Design one blade of a two-bladed folding rotor that turns clockwise seen from above. Four go into each drone, 12,000 a year.

Datum: the blade's pivot axis, at mid-height of its seat.

- The pivot is 46 mm from the rotor's axis; the tip must reach 711 mm from that axis.
- Seat: 14 mm high between washers. A bush 12 mm across and 12 long goes into the blade.
- A post on the hub, 28 mm wide, starts 18.1 mm from the pivot. The root must turn past it through 90° each way.
- Lift: 127 N a blade at 1,900 rpm in hover, 243 N at 2,600 rpm, the top speed.
- Drag: 13 N m a blade at top speed.
- Blades must be interchangeable without balancing weights as far as possible.
- Rain, dust and grains in the air.

At 12,000 a year and with close repeatability wanted, the blade is moulded in PA6-GF30.

The root is 14 mm thick, and one shot of that would leave voids. So a core, a third of the thickness, is moulded first, and this piece is the outer shot round it: three layers of about 4.5 mm at the root. The core's hollow runs out to 441 mm, where the blade is thin enough alone.

The eye has an 18 mm radius, which just passes the post. At 2,600 rpm a blade of about 0.4 kg pulls some 8 kN; over the eye's net 24 × 14 mm that is 24 MPa, before bending and the hole's stress peak.

The chord is widest, 104 mm, at 140 mm from the pivot, with 16° of pitch there. Both fall toward the tip, as the air comes faster, and thickness goes from 13.6 to 2 mm. Edges are 1 mm blunt, so the mould can part on them. Flutter is to be tested.

The part in CadQuery (millimetres):

```python
"""Blade CW."""

import math
import cadquery as cq


def cos(degrees):
    return math.cos(math.radians(degrees))


BLADE_BOLT_D = 10
BLADE_EYE_R, BLADE_EYE_H, BLADE_SHANK = 18, 14, 26
BLADE_BUSH = (BLADE_BOLT_D, 12, 12)  # wrapped bush: bore, outside, length
BLADE_ROWS = [(12, 17, 0, -17, 0, 13.4, 0, 0), (26, 17, 0, -17, 0, 13.4, 0, 0), (48, 24, 4, -28, -5, 13.6, 1, 0.5), (84, 35, 10, -53, -13, 13.6, 2.5, 1),
              (140, 40, 13, -60, -16, 13, 3, 1), (230, 40, 13, -50, -11, 11, 2.7, 1), (350, 36, 11, -37, -5, 8.5, 2.2, 1), (470, 32, 7.5, -28, -3, 6, 1.7, 1),
              (560, 27, 2.5, -23, -4.5, 4.2, 1.3, 1), (620, 19, -4, -22, -9.5, 3, 1, 1), (650, 11, -11, -24, -15, 2.4, 0.7, 1), (665, 4, -16, -26, -19, 2, 0.5, 1)]
BLADE_LAND = 1  # the blunt edges, on which the mould parts


def blade_skin(x, lead_y, lead_z, trail_y, trail_z, thick, camber, full):
    """The upper and the lower line of a section, from the leading edge back."""
    upper, lower = [], []
    for k in range(11):
        t = (1 - cos(18 * k)) / 2
        foil = 3.08 * math.sqrt(t * (1 - t) ** 3)
        half = BLADE_LAND / 2 + (thick - BLADE_LAND) / 2 * (full * foil + (1 - full) * (4 * t * (1 - t)) ** 0.3)
        y, z = lead_y + t * (trail_y - lead_y), lead_z + t * (trail_z - lead_z) + 4 * camber * t * (1 - t)
        upper.append(cq.Vector(x, y, z + half))
        lower.append(cq.Vector(x, y, z - half))
    return upper, lower


def blade_section(*row):
    upper, lower = blade_skin(*row)
    return cq.Wire.assembleEdges([
        cq.Edge.makeSpline(upper, parameters=list(range(11))),
        cq.Edge.makeLine(upper[-1], lower[-1]),
        cq.Edge.makeSpline(lower, parameters=list(range(11))),
        cq.Edge.makeLine(lower[0], upper[0]),
    ])


def blade_stations():
    """The rows at even steps, and at half steps in the root, so that the loft runs fair."""
    rows = BLADE_ROWS
    rates = [[(v - u) / (b[0] - a[0]) for u, v in zip(a, b)] for a, b in zip(rows, rows[1:])]
    slopes = [rates[0], *([2 * p * q / (p + q) if p * q > 0 else 0 for p, q in zip(a, b)] for a, b in zip(rates, rates[1:])), rates[-1]]
    stations = []
    for i in sorted([*range(36), 0.5, 1.5]):
        x = rows[0][0] + (rows[-1][0] - rows[0][0]) * i / 35
        k = max(n for n in range(len(rows) - 1) if rows[n][0] <= x)
        h = rows[k + 1][0] - rows[k][0]
        t = (x - rows[k][0]) / h
        stations.append([(1 + 2 * t) * (1 - t) ** 2 * a + t * (1 - t) ** 2 * h * p + t * t * (3 - 2 * t) * b + t * t * (t - 1) * h * q
                         for a, b, p, q in zip(rows[k], rows[k + 1], slopes[k], slopes[k + 1])])
    return stations


def blade_eye(skin=0, high=BLADE_EYE_H):
    r, end, corner = BLADE_EYE_R - skin, BLADE_SHANK - skin, 10 - skin
    flat = 0.3 - r  # a flat for the gate
    flat_y = math.sqrt(r**2 - flat**2)
    return (
        cq.Workplane("XY")
        .moveTo(flat, -flat_y)
        .threePointArc((-r * cos(45), -r * cos(45)), (0, -r))
        .lineTo(end - corner, -r)
        .tangentArcPoint((end, corner - r), relative=False)
        .lineTo(end, r - corner)
        .tangentArcPoint((end - corner, r), relative=False)
        .lineTo(0, r)
        .threePointArc((-r * cos(45), r * cos(45)), (flat, flat_y))
        .close()
        .extrude(high / 2, both=True, taper=1)
    )


CORE_SHARE, CORE_EDGE, CORE_STATIONS = 1 / 3, 4, 26  # of the thickness; the skin round its edges; how far out it runs


def mean_line(row, t):
    _, lead_y, lead_z, trail_y, trail_z, _, camber, _ = row
    return lead_y + t * (trail_y - lead_y), lead_z + t * (trail_z - lead_z) + 4 * camber * t * (1 - t)


def core_stations():
    stations = []
    for row in blade_stations()[:CORE_STATIONS]:
        x, lead_y, _, trail_y, _, thick, camber, full = row
        front, back = CORE_EDGE / (lead_y - trail_y), 0.88 - 0.1 * full
        stations.append([x, *mean_line(row, front), *mean_line(row, back), thick * CORE_SHARE, camber * (back - front) ** 2, full])
    return stations


def core_eye():
    return blade_eye(CORE_EDGE, BLADE_EYE_H * CORE_SHARE)


def core_gate():
    """The stub that is left where the core's gate is cut off."""
    flat = 0.3 - BLADE_EYE_R + CORE_EDGE
    return cq.Workplane("XY").box(0.6, 5, 2.2).translate((flat + 0.2, 0, 0))


def blade_loft(stations):
    return cq.Workplane(obj=cq.Solid.makeLoft([blade_section(*row) for row in stations]))


def make_blade_ccw():
    core = core_eye().union(core_gate()).union(blade_loft(core_stations()))
    bore = cq.Workplane("XY").circle(BLADE_BUSH[1] / 2).extrude(BLADE_EYE_H, both=True)
    return blade_eye().union(blade_loft(blade_stations())).cut(core).cut(bore)


def make_blade_cw():
    return make_blade_ccw().mirror("XZ")


result = make_blade_cw()
```
